Eight M5 screws on Ø24 mm, drawn up to about 10.8 kN each, hold the thin cup of a strain wave gear on its shaft, and their heads, Ø8.5 and 5 mm high, must not dig into the cup's boss. The boss is Ø32 with 5.5 mm holes. Four 3 mm dowels on Ø27 end 0.2 mm below its face and must not creep out. A Ø15 tube runs through the centre. The tight spot is a nut that spins at 3,500 rpm and begins 6.8 mm above the boss. This part goes under the heads, in grease; 2,000 are used a year.

Each head presses on a ring of only 33 mm², about 330 MPa, so something hard has to spread the load. Eight loose washers of the usual Ø10 would overlap, since the screws stand only 9.2 mm apart. One flat ring does both jobs: it lies under all the heads and covers the four dowels.

Thickness is limited by the spinning nut. The heads take 5 of the 6.8 mm, and a 1 mm ring leaves 0.8 mm of air. At that thickness it has to be spring steel to resist denting.

The outside is Ø33.5, 0.5 mm beyond the heads all round, and the bore is Ø15.6, clear of the tube. The eight holes are 5.5 mm, like those in the boss. A flat outline in thin hard sheet is laser cut, with no forming.

The part in build123d (millimetres):

```python
"""Large boss washer."""

from dataclasses import dataclass
from build123d import *

BAND_W, BAND_T, BAND_STRETCH = 9, 1.5, 0.02
LIP_T = 3.5
SLIP = 0.01
SLANT = 15
CAP_DEPTH = 25
CAP_WALL = 2
NOTCH_DEPTH = 5
WALL = 3.5
CLAMP_T = 5
SEAL_W = 4
BALL_W = 4
PLATE_T = 5
SHAFT_COLLAR, SHAFT_PILOT = 2, 4
CLAMP_SPIGOT, CLAMP_GAP, SHAFT_GAP = 0.7, 0.5, 0.3
CLAMP_GLAND = (1.8, 1.25)
PIN_L = 8
PIN_ROOM = 0.6
BOSS_WASHER_T = 1
TUBE_ROOM = 0.5
TUBE_OUT = 8
GEAR_EFFICIENCY, TOP_SPEED = 0.7, 180
PLATE_STEP = 0.5
RELIEF_W = 2
NUT_PILOT = 1.5
NOSE_THREAD = 3.5
NOSE_L = NUT_PILOT + RELIEF_W + NOSE_THREAD  # past the wave generator
BRAKE_HUB = 5
RING_GAP = 1.3
RING_DISH = 1
RING_PILOT = 2.5  # the motor's ring is the rear nut of the rotor
PCB_T = 1.6
BOARD_LIFT = 6
METRIC = {2.5: (0.45, 2.9, 4.5, 2), 3: (0.5, 3.4, 5.5, 2.5), 4: (0.7, 4.5, 7, 3), 5: (0.8, 5.5, 8.5, 4), 6: (1, 6.6, 10, 5)}
DOWN = (Align.CENTER, Align.CENTER, Align.MAX)


@dataclass(frozen=True)
class Size:
    """One size of joint. z runs along its axis from the output to the cap, x along its branch."""

    name: str
    d: float  # barrel
    front: float  # branch axis to the band at the output
    branch: float  # barrel axis to the band on the branch
    seam_screws: int
    cap_angles: tuple
    cap_pcd: float
    gear: int  # strain wave set
    spline_d: float
    spline_w: float
    spline_pcd: float
    spline_screws: int
    cup_l: float
    boss_d: float
    boss_pcd: float
    boss_angles: tuple  # of the flexspline's screws
    boss_thread: float
    pin_pcd: float
    boss_pins: tuple  # angles of its dowels
    flange_screws: int
    thread: float  # of the output flange's screws
    flange_pcd: float
    roller: tuple  # crossed roller bearing: bore, outside, width
    hub_d: float  # where the output seal runs
    tube_d: float
    journals: tuple  # rotor bearings: front and rear bore
    stator_d: float
    stack: float
    winding: float
    stator_bore: float
    magnet_bore: float
    brake_d: float
    brake_l: float
    rotor_thread: float
    standoff: float
    pillar: float
    ratio: int
    gear_torques: tuple  # N m: the set's limits for the mean and for the repeated peak
    motor_torque: float  # for good
    motor_amps: float  # amplitude of the phase current at that torque
    motor_rpm: int  # at that torque, on 48 V
    brake_torque: float
    grease: float  # grams in the gear

    rated = property(lambda j: min(j.gear_torques[0], round(j.motor_torque * j.ratio * GEAR_EFFICIENCY)))
    speed = property(lambda j: min(TOP_SPEED, 6 * j.motor_rpm // j.ratio))
    r = property(lambda j: j.d / 2)
    lip_r = property(lambda j: j.r - BAND_T)
    socket_r = property(lambda j: j.lip_r - LIP_T)
    room_r = property(lambda j: j.r - WALL)
    pitch_d = property(lambda j: 2.54 * j.gear)
    boss_t = property(lambda j: round(j.pitch_d / 12, 1))
    clamp_pcd = property(lambda j: j.roller[1] + 8)
    clamp_d = property(lambda j: j.clamp_pcd + 7.5)
    band_r = property(lambda j: round(j.lip_r * (1 - BAND_STRETCH) - 0.05, 1))
    collar_d = property(lambda j: j.spline_pcd - 6)  # of the output shaft; the circular spline's screws pass it
    ball_r = property(lambda j: ball_d(j.journals[0]) / 2 + SLIP / 2)
    rotor_seal_d = property(lambda j: j.journals[0] + 10)
    plate_r = property(lambda j: j.room_r - PLATE_STEP)
    rotor_bore = property(lambda j: j.tube_d + 2 * TUBE_ROOM)
    wave_seat = property(lambda j: j.rotor_thread + 1)
    tube_seal_d = property(lambda j: j.tube_d + 6)
    nut_d = property(lambda j: j.tube_seal_d + 6)  # it bears on the cam, inside the flexible bearing
    nut_flats = property(lambda j: j.nut_d - 3)
    brake_seat = property(lambda j: j.journals[1] - 2)
    reader_hub_r = property(lambda j: ball_d(j.tube_d) / 2 + 1.2)
    brake_pcd = property(lambda j: j.brake_d - 6)
    ring_d = property(lambda j: j.brake_d - 13)
    sleeve_r = property(lambda j: j.stator_d / 2 + 5)  # wall round the stator, inside the branch
    # stations along the axis
    face = property(lambda j: -j.front + BAND_W / 2 + 0.5)
    roller_z = property(lambda j: j.face + CLAMP_T)
    recess_z = property(lambda j: j.roller_z - CLAMP_SPIGOT + CLAMP_GAP)
    gland_z = property(lambda j: j.roller_z - CLAMP_SPIGOT + CLAMP_GLAND[1])
    shaft_z = property(lambda j: j.roller_z - SHAFT_PILOT + SHAFT_GAP)
    cup_z = property(lambda j: j.roller_z + j.roller[2] + SHAFT_COLLAR)
    boss_pin_depth = property(lambda j: PIN_L + PIN_ROOM - j.boss_t + 0.2)
    bulkhead = property(lambda j: j.cup_z + j.cup_l)
    spline_z = property(lambda j: j.bulkhead - j.spline_w)
    wave_z = property(lambda j: j.bulkhead - 0.3)
    seal_z = property(lambda j: j.bulkhead + 0.5)
    ball_z = property(lambda j: j.seal_z + SEAL_W + 1)
    stack_z = property(lambda j: j.ball_z + BALL_W + 1 + j.winding)
    plate_z = property(lambda j: j.stack_z + j.stack + j.winding + 1)
    brake_z = property(lambda j: j.plate_z + PLATE_T)
    rear_ball_z = property(lambda j: j.brake_z - BALL_W)
    thread_z = property(lambda j: j.brake_z + BRAKE_HUB + RING_PILOT)
    reader_z = property(lambda j: j.brake_z + j.standoff)
    rotor_z = property(lambda j: (j.spline_z - NOSE_L, j.reader_z - RING_GAP - RING_DISH - 0.2))
    tube_ball_z = property(lambda j: j.reader_z + (PCB_T - BALL_W) / 2)
    board_z = property(lambda j: j.reader_z + PCB_T + BOARD_LIFT)
    tube_z = property(lambda j: (j.shaft_z, j.reader_z + TUBE_OUT))
    top = property(lambda j: j.brake_z + j.pillar + CAP_WALL + NOTCH_DEPTH)
    rim = property(lambda j: Plane(origin=(0, 0, j.top - CAP_DEPTH)).rotated((0, -SLANT, 0)))
    socket = property(lambda j: Plane(origin=(j.branch, 0, 0), x_dir=(0, 0, 1), z_dir=(1, 0, 0)))


LARGE = Size("Large", d=102, front=62, branch=64, seam_screws=16, cap_angles=(45, 135, 225, 315), cap_pcd=84,
             gear=20, spline_d=70, spline_w=7.5, spline_pcd=62, spline_screws=16, cup_l=28.8, boss_d=32, boss_pcd=24,
             boss_angles=tuple(range(0, 360, 45)), boss_thread=5, pin_pcd=27, boss_pins=(22.5, 112.5, 202.5, 292.5),
             flange_screws=8, thread=4, flange_pcd=40, roller=(50, 80, 13), hub_d=60, tube_d=15, journals=(30, 25),
             stator_d=70, stack=10, winding=5, stator_bore=51, magnet_bore=40, brake_d=50, brake_l=15.5, rotor_thread=20, standoff=20, pillar=30,
             ratio=120, gear_torques=(64, 113), motor_torque=0.75, motor_amps=7.2, motor_rpm=3500, brake_torque=0.9, grease=16)


def ball_d(bore):
    """Outside of a ball bearing of the 67 series."""
    return bore + (7 if bore >= 20 else 6)


def ring(pcd, angles, z=0, flip=False):
    """Places on a bolt circle, looking along +z, or along -z if flipped."""
    return [Rot(0, 0, a) * Pos(pcd / 2, 0, z) * Rot(180 * flip, 0, 0) for a in angles]


def half_section(*corners):
    """Half section of a round piece: corners (r, z), or (r, z, chamfer); a negative chamfer is a radius."""
    with BuildSketch() as sketch:
        with BuildLine():
            Polyline(*[c[:2] for c in corners], close=True)
        make_face()
        for r, z, size in (c for c in corners if len(c) == 3):
            corner = sketch.vertices().sort_by_distance((r, z, 0))[0]
            chamfer(corner, size) if size > 0 else fillet(corner, -size)
    return Plane.XZ * sketch.sketch


def annulus(bore, d, z0, z1, edge=0):
    return half_section(*[(r, z, edge) if edge else (r, z) for r, z in ((bore / 2, z0), (d / 2, z0), (d / 2, z1), (bore / 2, z1))])


def plain_holes(places, d, depth):
    with Locations(*places):
        Cylinder(d / 2, depth, align=DOWN, mode=Mode.SUBTRACT)


def boss_washer_diameters(j):
    return j.tube_d + 0.6, j.boss_pcd + METRIC[j.boss_thread][2] + 1


j = LARGE

with BuildPart() as washer:  # spreads the screws' load on the flexspline's boss, and shuts the dowels in
    revolve(annulus(*boss_washer_diameters(j), 0, BOSS_WASHER_T), Axis.Z)
    plain_holes(ring(j.boss_pcd, j.boss_angles, BOSS_WASHER_T), METRIC[j.boss_thread][1], BOSS_WASHER_T)

result = washer.part
```
